- Beam along the 400 V side of a transformer's upper yoke; the unit is lifted by it. 300 a year.
- Datum: mid-length (y), mid-height (z), core-side face (x = 0, outward positive).
- Two lifting lugs stand at z = 50, x = 16, y = ±345. Worst pull 15 kN each, or slings 30° from plumb on all lugs.
- Tie plates hang on 22 mm pins at y = 0, ±410, z = 0, pressed with 0.03 mm of grip through the wall and a 6 mm pad welded to it. Their M6 screws (±15, z = -30) are tightened from outside.
- Six M12 coil screws push up 3 kN each at z = -50, x = 20, 93 either side of each tie plate. Their nuts have 14.8 pilots.
- M10 studs, nuts inside: y = ±517, z = 30; y = ±530, z = -30.
- Studs at y = ±205, z = -81 pull 5 kN toward the core. They pass below the beam and pull on it through ears, which M10 studs welded to the outer wall hold at z = 4.
- A controller bracket bolts to the core side (M6, y = 570 and 610) and turns away from the beam at y = 635, across the core's end.
- Two of the controller's cables enter the beam's end there, run along it and leave outward at y = -575 through a grommet for a 20 mm hole.
- The core's earth strap bolts to an M8 weld nut on top (y = -165, x = 25, pilot 10.5). A riser's clip has an M4 screw in the outer wall (y = -625, z = 0), and the supply lead is tied on at y = -600.

This beam lifts, presses the coils and has cables to carry, and a closed tube serves all three. I saw 100 x 50 x 5 tube in S355 to 1,270 mm, so that its end lies level with the controller bracket's arm and stays open for the cables, and drill it. The pins' holes are drilled undersize and reamed to 22 mm once the pads are welded on, as a drill alone leaves them too wide to grip. Nothing here needs a tool of its own.

A lug stands 65 mm from one tie plate and 345 from the next. The tube then bends with 15,000 x 65 x 345 / 410 = 820 N·m, or 25 MPa on 32,700 mm³. The wall under a lug is worse. Slanting slings give it an estimated 135 MPa at the unit's plain weight. A plumb pull of 7.6 kN, half the unit's weight, gives an estimated 125 MPa, so 15 kN gives 125 x 15 / 7.6 = 247 MPa. Slanting slings that are loaded as many times over give 135 x 15 / 7.6 = 266 MPa, the worst, of the steel's 355. A test lift must prove both.

The low studs twist the tube with 5 kN x 81 mm = 405 N·m. The closed section holds that at about 10 MPa.

Six 15 mm holes underneath centre the pilots of the coil screws' nuts. In the outer wall, 25 mm holes let a socket reach the M10 nuts inside, and 20 mm holes the M6 screws. The hollow doubles as the cable duct, with a 20 mm way out at y = -575.

The model, in OpenSCAD:

```openscad
// LV upper clamp. The origin lies in the tube's middle and the core at +x, so the brief's x is 25 minus the x here.

$fn = 96;
eps = 0.01;

PITCH = 410;
LIMBS_Y = [-PITCH, 0, PITCH];
PIN_HOLE = 22;
TIE_SCREW = 6;
TIE_SCREW_Y = 15;
TIE_SCREW_DZ = 30;
TUBE_W = 50;
TUBE_H = 100;
TUBE_T = 5;
TUBE_R = 7.5;
TUBE_L = 1270;
CLAMP_X = 185;
STUD_D = 10;
STUDS_AT = [for (s = [-1, 1], p = [[517, 30], [530, -30]]) [s * p[0], p[1]]];  // along the clamp, above its middle
SPANNER_HOLE = 25;  // let deep sockets reach the nuts and the tie screws inside the tubes
SOCKET_HOLE = 20;
SPARE_HOLE = 10;  // for enclosure stays and cable supports
SPARE_YS = [155, 555, 610];
CABLE_HOLE = 20;
CABLE_HOLE_Y = 575;
LASH_HOLE = 6;  // a cable tie passes bottom and outer wall, within reach of the open ends
LASH_OFFSETS = [6, -30];
END_LASH_Y = -600;  // here the supply lead is tied up under the LV clamp, away from the HV coil
ARC_X = 87;
BLOCK_X = 180;
BLOCK_DY = BLOCK_X - ARC_X;
STRAP_Y = -165;
RISER_Y = -625;
HOLDER_BOLT_YS = [570, 610];
CLEARANCE = [[4, 4.5], [5, 5.5], [6, 6.6], [8, 9], [10, 11], [12, 13.5], [16, 17.5]];
PILOT_HOLE = [[8, 11], [12, 15]];
SIDES = [-1, 1];

BLOCK_YS = [for (y = LIMBS_Y, s = SIDES) y + s * BLOCK_DY];
TIE_SCREWS_AT = [for (y = LIMBS_Y, s = SIDES) [y + s * TIE_SCREW_Y, -TIE_SCREW_DZ]];

SIDE = -1;  // the clamp stands on the core's -x side

// The way each wall looks: along x for the upright walls, along z for the level ones
OUTER = SIDE;
INNER = -SIDE;
TOP = 1;
BOTTOM = -1;


module rounded_rectangle(w, h, r) {
    offset(r = r)
        square([w - 2 * r, h - 2 * r], center = true);
}

module tube() {
    rotate([90, 0, 0])
        linear_extrude(TUBE_L, center = true, convexity = 4)
            difference() {
                rounded_rectangle(TUBE_W, TUBE_H, TUBE_R);
                rounded_rectangle(TUBE_W - 2 * TUBE_T, TUBE_H - 2 * TUBE_T, TUBE_R - TUBE_T);
            }
}

// A hole from the tube's outside at z = 0 down through one wall
module hole(d) {
    translate([0, 0, -TUBE_R])
        cylinder(d = d, h = TUBE_R + eps);
}

// Places are [along the clamp, above its middle]
module upright_wall_holes(nx, d, places) {
    for (p = places)
        translate([nx * TUBE_W / 2, p[0], p[1]])
            rotate([0, nx * 90, 0])
                hole(d);
}

// Places are [along the clamp, outwards from its middle]
module level_wall_holes(nz, d, places) {
    for (p = places)
        translate([SIDE * p[1], p[0], nz * TUBE_H / 2])
            rotate([nz > 0 ? 0 : 180, 0, 0])
                hole(d);
}


difference() {
    tube();

    // Clamp studs
    upright_wall_holes(INNER, lookup(STUD_D, CLEARANCE), STUDS_AT);
    upright_wall_holes(OUTER, SPANNER_HOLE, STUDS_AT);

    // Pins and tie screws
    upright_wall_holes(INNER, PIN_HOLE, [for (y = LIMBS_Y) [y, 0]]);
    upright_wall_holes(INNER, lookup(TIE_SCREW, CLEARANCE), TIE_SCREWS_AT);
    upright_wall_holes(OUTER, SOCKET_HOLE, TIE_SCREWS_AT);

    // Pilots of the coil screws' nuts
    level_wall_holes(BOTTOM, lookup(12, PILOT_HOLE), [for (y = BLOCK_YS) [y, BLOCK_X - CLAMP_X]]);

    // Supply lead, riser and cable
    level_wall_holes(BOTTOM, LASH_HOLE, [[END_LASH_Y, LASH_OFFSETS[0]]]);
    upright_wall_holes(OUTER, LASH_HOLE, [[END_LASH_Y, LASH_OFFSETS[1]]]);
    upright_wall_holes(OUTER, lookup(4, CLEARANCE), [[RISER_Y, 0]]);
    upright_wall_holes(OUTER, CABLE_HOLE, [[-CABLE_HOLE_Y, 0]]);

    // Earth strap's nut, spare hole and the controller bracket's bolts
    level_wall_holes(TOP, lookup(8, PILOT_HOLE), [[STRAP_Y, 0]]);
    level_wall_holes(TOP, SPARE_HOLE, [[SPARE_YS[0], 0]]);
    upright_wall_holes(INNER, lookup(6, CLEARANCE), [for (y = HOLDER_BOLT_YS) [y, 0]]);
}
```
